- Carries pills forward from a hopper onto a disc. Datum: disc axis and disc top.
- Drum round the disc: inner radius 76 mm. Its opening is 58 mm wide, with its sill 38 mm up. Pills must fall inside the drum.
- Support: a flat steel bracket, welded on, 36 mm long and 29.5 mm wide, centred 136 mm behind the axis, 42 mm up.
- Hopper: slot 40 mm wide, its underside 63 mm up. From 126 to 137 mm behind the axis the left side, seen from behind, is 65 mm up. A rear block starts 226 mm behind the axis, 51 mm up.
- A gate 46 mm wide dips between the tray's sides.
- Motion: 1 mm at 60 Hz, rising 20 degrees forward, with 0.2 kg of pills. The tray may weigh 0.17 kg.
- 4 mm tablets must not escape. Wiped damp; 200 a year.

Mass decides the sheet. In 1 mm stainless 316 the tray weighs about 0.12 kg; in 1.5 mm it would weigh 0.18 kg, over the limit. The steel resists damp wiping and can be polished for pills.

It is 52 mm wide, which leaves 3 mm on each side in the drum's opening and 2 mm beside the gate. The floor runs from 68 to 228 mm behind the axis, so its front end lies 8 mm inside the drum at the middle and 3 mm at the corners.

The sides are 19 mm high and end 2 mm below the hopper. On the left a step of 2 mm follows the higher part there. The rear end is only 7.5 mm high and passes 1.5 mm under the block. None of these gaps lets a 4 mm tablet out. Toward the disc, where nothing covers the pills, the sides rise to 30 mm.

The blank is laser cut; the end is bent up first, then the sides, with 1 mm inside radius.

CAD program (FreeCAD, mm):

```python
"""Tray. The origin is the middle of the floor's front edge, on the underside: 68 mm behind the disc's axis and 42 mm above the disc's top.
X runs to the rear; the near side (-Y) is the left one, seen from behind."""

import math

import FreeCAD as App
import Part
from FreeCAD import Vector

X, Y, Z = Vector(1, 0, 0), Vector(0, 1, 0), Vector(0, 0, 1)
NEAR, FAR = -1, 1
SIDES = (NEAR, FAR)
TRAY_T = 1
TRAY_W = 52
TRAY_H = 19
TRAY_END_H = 7.5
TRAY_X0 = 190
TRAY_X1 = 350
EAR_H, EAR_L, EAR_FOOT = 30, 46, 57  # the sides stand higher where the pills run free
EAR_STEP_H, EAR_STEP_L = 2, 68.5  # the near side steps up under the higher part of the hopper

YZ = App.Rotation(Vector(1, 1, 1), 120)
XZ = App.Rotation(X, 90)


def outline(points, origin, rotation):
    """A polygon; a third number rounds that corner."""
    corners = [Vector(p[0], p[1], 0) for p in points]
    bends = []
    for i, p in enumerate(corners):
        if len(points[i]) < 3:
            bends.append((p,))
            continue
        r = points[i][2]
        before = (corners[i - 1] - p).normalize()
        after = (corners[(i + 1) % len(corners)] - p).normalize()
        half = before.getAngle(after) / 2
        start, end = p + before * (r / math.tan(half)), p + after * (r / math.tan(half))
        middle = p + (before + after).normalize() * (r / math.sin(half) - r)
        bends.append((start, middle, end))
    edges = []
    for i, bend in enumerate(bends):
        edges.append(Part.LineSegment(bends[i - 1][-1], bend[0]).toShape())
        if len(bend) == 3:
            edges.append(Part.Arc(*bend).toShape())
    face = Part.Face(Part.Wire(edges))
    face.Placement = App.Placement(origin, rotation)
    return face


def folded(line, t, r, origin, rotation):
    """The section of a bent sheet, t thick to the left of the line, with inside radius r."""
    line = [Vector(x, y, 0) for x, y in line]
    ways = [(b - a).normalize() for a, b in zip(line, line[1:])]
    right, left = [], []
    for p, before, after in zip(line, ways[:1] + ways, ways + ways[-1:]):
        q, turn = p + Z.cross(before + after) * (t / (1 + before.dot(after))), before.cross(after).z
        radii = [(), ()] if abs(turn) < 1e-9 else [(r + t,), (r,)] if turn > 0 else [(r,), (r + t,)]
        right.append((p.x, p.y, *radii[0]))
        left.append((q.x, q.y, *radii[1]))
    return outline(right + left[::-1], origin, rotation)


TRAY_L = TRAY_X1 - TRAY_X0
TRAY_SIDE_L, TRAY_END_W = TRAY_L - 3 * TRAY_T, TRAY_W - 5 * TRAY_T
TRAY_LINE = [(-TRAY_W / 2, TRAY_H), (-TRAY_W / 2, 0), (TRAY_W / 2, 0), (TRAY_W / 2, TRAY_H)]
TRAY_END_LINE = [(0, 0), (TRAY_L, 0), (TRAY_L, TRAY_END_H)]
EAR_STEP = [(EAR_STEP_L + EAR_STEP_H, TRAY_H), (EAR_STEP_L, TRAY_H + EAR_STEP_H, 2), (EAR_FOOT - EAR_STEP_H, TRAY_H + EAR_STEP_H)]
TRAY_EARS = {side: [(0, TRAY_H), *foot, (EAR_L, EAR_H, 4), (0, EAR_H, 4)] for side, foot in ((NEAR, EAR_STEP), (FAR, [(EAR_FOOT, TRAY_H)]))}

tray = folded(TRAY_LINE, TRAY_T, TRAY_T, Vector(0, 0, 0), YZ).extrude(X * TRAY_SIDE_L)
end = folded(TRAY_END_LINE, TRAY_T, TRAY_T, Y * (TRAY_END_W / 2), XZ).extrude(Y * -TRAY_END_W)
ears = [outline(TRAY_EARS[side], Y * (side * TRAY_W / 2), XZ).extrude(Y * (-side * TRAY_T)) for side in SIDES]

result = tray.multiFuse([end] + ears).removeSplitter()
Part.show(result)
```
